Two upright steel sockets on the transplanter's front beam carry the posts of the seedling rack. Design the member that joins them, so that the rack doesn't sway sideways.

The sockets are round, 25.4 mm outside, with their axes 320 mm apart. Heights count from the beam's top: the sockets end at 112 mm, bolts cross them at 97 mm, and the tie's axis lies at 44 mm. Nuts on the beam reach up 10 mm and need a spanner. Near the right socket the depth lever and its gate stand behind the tie, and must stay clear of it. The gate's front face is 7 mm behind the sockets' axes and its top 37 mm up, with the corner between them rounded to 5 mm. The lever is a flat bar 10 mm wide. It turns on a pivot 77 mm behind the sockets' axes and 83 mm below the beam's top, and leans forward up to 25 degrees.

Rack and trays weigh 26 kg; take their weight as 190 mm above the tie. Allow for a sideways jolt equal to their weight, 260 N. The frame is coated after it has been welded, and lives in rain and mud. One per machine, 500 a year.

The jolt makes 260 N x 0.19 m = 49 N m at the tie's height. If the tie took all of it, half at each end, a 16 x 2 mm tube would see 24,500 / 275 = 89 MPa. Mild steel is enough, and a tube resists bending in every direction for little weight.

At 16 mm the tube's underside is 36 mm above the beam, so a spanner still reaches the nuts.

The depth lever limits the tube's diameter. In the foremost notch the lever's middle line passes 77 cos 25° - 127 sin 25° = 16.1 mm from the tie's axis. Half the lever takes 5 mm of that and half the tube 8 mm, which leaves 3 mm; the gate's corner is 4 mm away. A 22.2 x 2 mm tube would see only 42 MPa, but it would touch the lever and pass the gate's corner by only 0.9 mm.

The length is 294.6 mm, exactly the gap between the sockets. The ends are sawn square, which needs no notching. They touch the round sockets only along the middle, and a gap opens to 2.8 mm at the sides. The welds therefore lie over the top and underneath, which is the price of the plain cut. Left open, the gaps would also let rain and mud into the tube, where the coating doesn't reach, so they are filled with sealant after coating.

The model, in CadQuery:

```python
"""Post tie, drawn upright: its axis is Z and one end lies on z = 0. On the machine it lies level between the sockets."""

import cadquery as cq

FRAME_X = 160


def round_tube(d, wall, length):
    return cq.Workplane("XY").circle(d / 2).circle(d / 2 - wall).extrude(length)


POST_SOCKET = (25.4, 3)
POST_TIE = (16, 2, 2 * FRAME_X - POST_SOCKET[0])  # 3 clear of the depth lever; the gaps at its ends are sealed after coating

result = round_tube(*POST_TIE)
```
